This ring joins the green and red windows of a signal tower and must keep each colour out of the other. Take its lower rim as zero.

The windows are polycarbonate tubes, 50 mm outside, bearing at 0 and 14. Each enters with a tongue 47.3 mm in diameter outside, 44 inside (43.2 on the lower tube) and 2.84 long, with a 3.3 mm keyway on the side of the axis opposite the socket, and stays for good. A ridge round the tongue's end, 1 mm wide, 0.6 high and 22.6 in radius, melts in ultrasonic welding and fills the 0.16 mm left between tongue and seat. The lower circuit board ends at 5.5; the upper one stands at 8. Both are upright on the axis, 42.6 wide and 1.6 thick, and must be held at these ends. The lower board's socket, 10.16 x 2.54 in section and centred 2.07 off the axis, reaches up to 7.5 to meet the upper board's plug.

A 100 N side load on the tower puts 7.7 N m on the lower joint. Indoors, up to 50 °C. Make 50,000 a year.

Black ABS blocks the light and welds to polycarbonate. Everything opens up or down, so a straight-pull mould makes the ring without slides.

A 2 mm web at 6 to 8 mm closes the bore. The upper board stands on it and the lower board stops 0.5 mm short. Its one opening, 11.16 x 3.54, clears the socket by 0.5 mm all round; that gap leaks a little light, but the socket needs the freedom.

Each rim has a step 3 mm deep that centres a tongue, with a 3 mm wide key to fix its angle. The joint's weld ring, 22 to 23.65 mm in radius, sees 7,700 x 23.65 / 61,700 = 3 MPa.

On each side of the web two ribs hold a board in 1.8 mm slots, with funnels opening to 7.6 mm to lead the boards in. Pads 43 mm apart centre its edges.

The model, in FreeCAD:

```python
"""Band. Joins two segments; its web keeps the colours apart."""

from math import radians, tan
import FreeCAD as App
import Part
from FreeCAD import Vector

body_r, wall = 25, 2
draft = 0.75  # each ring of the body narrows a little
window_h = 26.7
pitch = 40.7
band_h = pitch - window_h
bore_r = 22
lip_r = 23.8
step_h = 3
step_key_r, step_key_w, step_key_h = 23.3, 3, 2
web_z = (band_h - wall) / 2
board_t = 1.6
board_w = 42.6
stack_play, board_play = 0.5, 0.2
guide_x, guide_w, guide_t, funnel_w, funnel_h = 16, 10, 1.2, 7.6, 3
grid = 2.54
row_y = -(board_t + grid) / 2


def lean(height):
    """What the draft takes off a face over this height."""
    return height * tan(radians(draft))


def centred_box(length, width, height, x=0, y=0, z=0):
    """A box centred on x and y that stands on z."""
    return Part.makeBox(length, width, height, Vector(x - length / 2, y - width / 2, z))


def rectangle(length, width, x, z):
    """A level rectangular wire centred on x."""
    return Part.makePolygon([
        Vector(x + i * length / 2, j * width / 2, z)
        for i, j in [(-1, -1), (1, -1), (1, 1), (-1, 1), (-1, -1)]])


def weld_step(rim, way):
    """Corners of the step that takes a segment's tongue, from the rim to the web; way: 1 if it opens upward."""
    seat = rim - way * step_h
    return [(lip_r + lean(step_h), rim), (lip_r, seat), (bore_r, seat), (bore_r - lean(web_z - step_h), rim - way * web_z)]


def step_key(seat, way):
    """Lies in the keyway of a segment's tongue."""
    return centred_box(
        step_key_w, 2 * (lip_r - step_key_r), step_key_h,
        y=lip_r, z=min(seat, seat + way * step_key_h))


def board_guides(floor, way, depth=0):
    """Two ribs whose funnels lead a light board into its slots, and two pads that centre it; their roots lie depth behind the floor."""
    slot = board_t + board_play
    spread = 2 * (web_z + depth) * tan(radians(0.5))
    rib = Part.makeLoft([
        rectangle(guide_t + spread, guide_w + spread, guide_x, -depth),
        rectangle(guide_t, guide_w, guide_x, web_z)], True, True)
    ribs = rib.fuse(rib.mirror(Vector(0, 0, 0), Vector(1, 0, 0)))
    outline = [
        (-slot / 2, 0), (slot / 2, 0), (slot / 2, web_z - funnel_h),
        (funnel_w / 2, web_z), (-funnel_w / 2, web_z), (-slot / 2, web_z - funnel_h)]
    funnel = Part.Face(Part.makePolygon(
        [Vector(-body_r, y, z) for y, z in outline + outline[:1]]
    )).extrude(Vector(2 * body_r, 0, 0))
    pads = centred_box(2 * lip_r, wall, web_z - step_h).cut(
        centred_box(board_w + 2 * board_play, wall, web_z - step_h))
    guides = ribs.cut(funnel).fuse(pads)
    return guides.rotated(Vector(0, 0, 0), Vector(1, 0, 0), 90 - 90 * way).translated(Vector(0, 0, floor))


def socket_window():
    """The opening in a web for the socket of the board below."""
    window = centred_box(
        4 * grid + 2 * stack_play, grid + 2 * stack_play, wall, y=row_y, z=web_z)
    return window.makeFillet(0.4, [e for e in window.Edges if e.BoundBox.ZLength > wall / 2])


profile = [
    (0, web_z), *weld_step(0, -1)[::-1], (body_r, 0),
    (body_r - lean(band_h), band_h), *weld_step(band_h, 1), (0, web_z + wall)]
band = Part.Face(Part.makePolygon(
    [Vector(x, 0, z) for x, z in profile + profile[:1]]
)).revolve(Vector(0, 0, 0), Vector(0, 0, 1), 360)
web_r = bore_r - lean(web_z - step_h)
web_edges = [
    e for e in band.Edges
    if len(e.Vertexes) == 1 and abs(e.Vertexes[0].X - web_r) < 1e-4]  # where the bore meets the web
band = band.makeFillet(0.5, web_edges)

result = band.multiFuse([
    board_guides(web_z, -1),
    board_guides(web_z + wall, 1),
    step_key(step_h, -1),
    step_key(band_h - step_h, 1),
]).cut(socket_window()).removeSplitter()
Part.show(result)
```
